In a gait trainer a pad behind the patient's pelvis is set fore and aft by hand and then clamped. This piece carries the pad. Distances are from its front face, toward the rear, with the pad fully back.

- The front face takes the pad's plate, held by three M6 screws in an upright row, 20 mm apart, reaching 15 mm in.
- It lies flat against a fixed arm of bare 6061, 60 mm high. Two 10 mm pins stand out of the arm by 12.5 mm, at 100 and 160 mm.
- An M8 clamp stud comes through between them at 130 mm, with a 48 mm washer on the far side.
- It must move 80 mm forward and stop at both ends without help from the clamp.
- The patient can push back with 400 N, and up or down with 200 N, at the pad's surface 40 mm in front of the front face.
- Adjusted several times a day, without grease. One per machine, 30 a year.

Both pins and the clamp stud lie on one line, so a single slot guides, stops and clamps the slide. The piece is a flat bar of 6061, 265 x 60 x 15 mm, laser-cut with its slot. Only the front face needs more machining, for three M6 threads. Once deburred, the bar is hard-anodised, 25 µm thick, with its threads plugged, because bare aluminium that slides dry on the aluminium arm galls. Half of the coat grows outward, so the slot ends up 0.025 mm shorter and narrower than it is cut, which its play allows.

The slot is 150.1 mm long. That is the pins' 60 mm, the 80 mm of travel, one pin diameter and 0.1 mm of play, so a pin meets each end. Its width of 10.7 mm lets a laser-cut edge slide over 10 mm pins without machining. The pad can rock slightly until the lever is closed. Closed by hand to about 5 kN, the clamp holds some 17 N m by friction, at a coefficient of 0.15: 13 N m between bar and arm, and 4 N m at the lever's 14 mm hub, under which the loose washer can turn. With the slide right out, 200 N up or down acts 250 mm from the stud, which is 50 N m. The bar then turns until the pins stop it, and the pad gives up to 3 mm either side of level.

The 15 mm thickness hides the pin ends, so the washer bears on the bar, and leaves 4.5 mm beside an M6 thread. With the slide right out, 200 N acts 220 mm from the first pin: 44 N m over 8,900 mm³ is 5 MPa.

The part in CadQuery (millimetres):

```python
"""Back rest slide. Sizes are before hard anodising, 0.025 mm thick, with the threads plugged."""

import cadquery as cq

PITCH = 1
PLATE_T = 15
BACK_PLATE_T = 10
BACK_TRAVEL = 80
BACK_BAR_H = 60
BACK_PINS_Y = (100, 160)
PIN_D = 10
BACK_PLATE_SCREW_D = 6
BACK_PLATE_SCREW_LENGTH = 25
BACK_PLATE_SCREWS_Z = (-20, 0, 20)


def side(x):
    """Sketch plane (y, z); extrudes to the right."""
    return cq.Workplane("YZ", origin=(x, 0, 0))


def tap(body, d, reach, points):
    """Tapped holes for screws, from the y = 0 face: blind with the tap drill's run-out."""
    return (
        body.copyWorkplane(cq.Workplane("XZ"))
        .pushPoints(points)
        .hole(d, reach + 2 * PITCH)
        .copyWorkplane(cq.Workplane("XZ"))
        .pushPoints(points)
        .hole(d - PITCH, reach + 4 * PITCH)
    )


ends = (BACK_PINS_Y[0], BACK_PINS_Y[1] + BACK_TRAVEL)
length = ends[1] + 25

slot = (
    side(-PLATE_T / 2)
    .center(sum(ends) / 2, 0)
    .slot2D(ends[1] - ends[0] + PIN_D + 0.1, PIN_D + 0.7)
    .extrude(PLATE_T)
)
slide = (
    side(-PLATE_T / 2)
    .center(length / 2, 0)
    .rect(length, BACK_BAR_H)
    .extrude(PLATE_T)
    .edges("|X")
    .fillet(2)
    .cut(slot)
)
slide = tap(
    slide,
    BACK_PLATE_SCREW_D,
    BACK_PLATE_SCREW_LENGTH - BACK_PLATE_T,
    [(0, z) for z in BACK_PLATE_SCREWS_Z],
)

result = slide
```
